Each rubber track of a stair-climbing truck is a 25 mm wide timing belt of 8 mm pitch, with round teeth of 2.6 mm radius and a 4 mm guide rib along its middle that reaches 3.6 mm inside the pitch line. The wheel that drives it must move it by 176 mm a turn, run in a fork 29 mm wide and sit on a 15.875 mm shaft that has a 4 mm cross hole at the wheel's middle. One track may have to take the whole 26 N m when the other slips; grit and water get in, and 3,000 wheels are needed a year.

At 8 mm pitch, 176 mm a turn means 22 teeth. Their form is the same along the whole width, so the wheel is sawn from a toothed 6061-T6 extrusion, then faced to 28 mm, bored and anodised.

The tooth gaps have a 2.75 mm floor radius, flanks flared by 12 degrees and tips rounded by 0.8 mm, so belt teeth enter and leave without scuffing. A 5 mm groove turned to 47 mm diameter clears the guide rib.

A spring pin through the floor of that groove fixes the wheel to its shaft, under the belt and out of the way. With a 32 mm pin, 26 N m gives 26,000 ÷ 24 = 1,080 N on each side, or 34 MPa in the aluminium. Eight 6 mm holes along the section save weight. They are set 22.5 degrees off the pin, which passes between them with 2 mm of metal on either side.

The part in build123d (millimetres):

```python
"""Sprocket. Pinned to its shaft through the floor of the guide groove"""

from functools import cache
from math import cos, hypot, pi, radians, sin, tan
from build123d import *

LEAD = 0.5  # lead-in chamfers
BELT_PITCH = 8
SPROCKET_TEETH = 22
SPROCKET_W = 28
PITCH_R = BELT_PITCH * SPROCKET_TEETH / (2 * pi)
SPROCKET_R = 27.3
BELT_BACK = 32.5
TOOTH_AT = 26.6
GROOVE_R = 2.75
GROOVE_FLARE, GROOVE_TIP_R = 12, 0.8
GUIDE_GROOVE_W = 5
GUIDE_GROOVE_R = 23.5
VOIDS, VOID_D, VOID_AT = 8, 6, 18.2
SPROCKET_BORE = 15.9
SPROCKET_PIN = 4


def rounded(corners):
    """Face through corners (x, y) or (x, y, radius)."""
    face = Face(Wire.make_polygon([c[:2] for c in corners]))
    for c in corners:
        if len(c) > 2:
            face = face.fillet_2d(c[2], [face.vertices().sort_by_distance(c[:2])[0]])
    return face if face.normal_at().Z > 0 else -face


def turned(profile):
    """Solid about z from (diameter, z) or (diameter, z, radius) corners."""
    return Solid.revolve(Plane.XZ * rounded([(c[0] / 2, *c[1:]) for c in profile]), 360, Axis.Z)


def drilled(at, along, d, depth, point_angle=None):
    """The room that a drill takes; depth counts to the end of the full diameter."""
    tip = d / 2 / tan(radians(point_angle / 2)) if point_angle else 0
    return Plane(at, z_dir=along) * turned([(0, 0), (d, 0), (d, depth), (0, depth + tip)])


def tooth_gap():
    """A round floor and flared flanks, open towards +x."""
    flare = radians(GROOVE_FLARE)
    x, y = TOOTH_AT - GROOVE_R * sin(flare), GROOVE_R * cos(flare)
    mouth = y + (PITCH_R - x) * tan(flare)
    with BuildSketch() as gap:
        with BuildLine():
            Polyline((x, y), (PITCH_R, mouth), (PITCH_R, -mouth), (x, -y))
            ThreePointArc((x, -y), (TOOTH_AT - GROOVE_R, 0), (x, y))
        make_face()
    return gap.sketch


@cache
def toothed_section():
    """Extruded 8M pulley stock, for sprockets and idlers."""
    with BuildSketch() as section:
        Circle(SPROCKET_R)
        with PolarLocations(0, SPROCKET_TEETH):
            add(tooth_gap(), mode=Mode.SUBTRACT)
        fillet(section.vertices().filter_by(lambda v: hypot(v.X, v.Y) > SPROCKET_R - 0.01), GROOVE_TIP_R)
        with PolarLocations(VOID_AT, VOIDS, 180 / VOIDS):
            Circle(VOID_D / 2, mode=Mode.SUBTRACT)
    return section.sketch


def toothed_wheel(bore):
    """The bore is given as a profile of (diameter, z) from face to face."""
    half = SPROCKET_W / 2
    with BuildPart() as wheel:
        extrude(toothed_section(), half, both=True)
        add(turned([(2 * r, s * GUIDE_GROOVE_W / 2) for r, s in ((GUIDE_GROOVE_R, -1), (BELT_BACK, -1), (BELT_BACK, 1), (GUIDE_GROOVE_R, 1))]), mode=Mode.SUBTRACT)
        add(turned([(0, -half), *bore, (0, half)]), mode=Mode.SUBTRACT)
    return wheel.part


def chamfered_bore(d, start, end):
    return [(d + 2 * LEAD, start), (d, start + LEAD), (d, end - LEAD), (d + 2 * LEAD, end)]


with BuildPart() as sprocket:
    add(toothed_wheel(chamfered_bore(SPROCKET_BORE, -SPROCKET_W / 2, SPROCKET_W / 2)))
    add(drilled((-SPROCKET_R, 0, 0), (1, 0, 0), SPROCKET_PIN, 2 * SPROCKET_R), mode=Mode.SUBTRACT)

result = sprocket.part
```
